This is the conducting cage of a two-pole, 50 Hz induction motor whose rotor turns outside the stator. It gives 60 W at 2,550 rpm. Datum: motor axis and the lower end of the rotor's laminations.
- Laminations: 33.9 mm inner and 44.55 mm outer radius, 34 mm long. Their slots will be cut to suit this part.
- Stator: 12 slots. Its end turns reach 31.9 mm radius and 12.5 mm beyond both ends of the stack.
- Below, a steel drum of 44.5 mm inner radius has its floor at -15.5 mm, with a 4.5 mm corner. The laminations must come to rest at that height when pressed in.
- Above, a fixed skirt of about 43.4 mm inner radius begins at 40 mm; dust should find no easy way past it.
- 20,000 a year.

At 2,550 rpm against 3,000 the slip is 15%, so the cage turns about 60 x 0.15 / 0.85 = 11 W into heat. It needs plenty of metal. I die cast it in A380 straight through the laminations, so bars and rings are one piece with no joints. A380 conducts worse than pure aluminium, and I make up for part of that with section.

There are 17 bars of 7 x 3 mm, set flat at 36.2 mm radius, which leaves 0.8 mm of iron towards the air gap. 17 shares no factor with the stator's 12 slots, and the bars twist by 20° over their length, so the torque runs smoother.

The lower end ring reaches all the way to the drum's floor. It acts as the stop that sets the laminations' height. The upper ring is 11 mm long and runs 5 mm into the fixed skirt with about 1.3 mm of gap, a simple labyrinth. Both clear the end turns by more than 2 mm.

The part in build123d (millimetres):

```python
"""Rotor cage."""

from functools import cache
from build123d import *

MOTOR_R = 46
STACK_Z, STACK_L, STATOR_R, AIR_GAP = 54, 34, 33.5, 0.4
BARS, BAR_R, BAR, SKEW = 17, 36.2, (7, 3), 20  # sized for the die-casting alloy: 15% slip at 60 W on the shaft
END_RING_R, END_RING_L = 42.4, 11  # runs inside the flange's skirt as a labyrinth
CUP_Z = 37
CUP_T = 1.5
CUP_FILLET = 4.5
ROTOR_BORE = STATOR_R + AIR_GAP


def outline(points, mode=Mode.ADD):
    """A polygon that faces the way of its sketch."""
    points = list(points)
    area = sum(a[0] * b[1] - a[1] * b[0] for a, b in zip(points, points[1:] + points[:1]))
    return Polygon(*(points if area > 0 else points[::-1]), align=None, mode=mode)


def round_part(points):
    """A solid turned about z from (radius, z) points."""
    with BuildPart() as part:
        with BuildSketch(Plane.XZ):
            outline(points)
        revolve(axis=Axis.Z)
    return part.part


@cache
def rotor_bars():
    with BuildSketch() as slot:
        with Locations((BAR_R, 0)):
            SlotOverall(*BAR, rotation=90)
    skewed = Solid.extrude_linear_with_rotation(slot.face(), (0, 0, 0), (0, 0, STACK_L), SKEW)
    return [Rot(0, 0, 360 / BARS * k) * skewed for k in range(BARS)]


@cache
def make_rotor_cage():
    """The long end ring stands on the cup's floor, which sets the stack's depth."""
    r0, r1, floor, top = ROTOR_BORE + 0.4, MOTOR_R - CUP_T - 1.3, CUP_Z + CUP_T - STACK_Z, STACK_L + END_RING_L
    with BuildPart() as cage:
        add(round_part([(r0, 0), (r1, 0), (r1 - 0.3, floor + 3), (MOTOR_R - CUP_T - CUP_FILLET, floor), (r0 + 0.6, floor)]))
        add(round_part([(r0, STACK_L), (END_RING_R, STACK_L), (END_RING_R - 0.3, top), (r0 + 0.5, top)]))
        add(rotor_bars())
    return cage.part


result = make_rotor_cage()
```
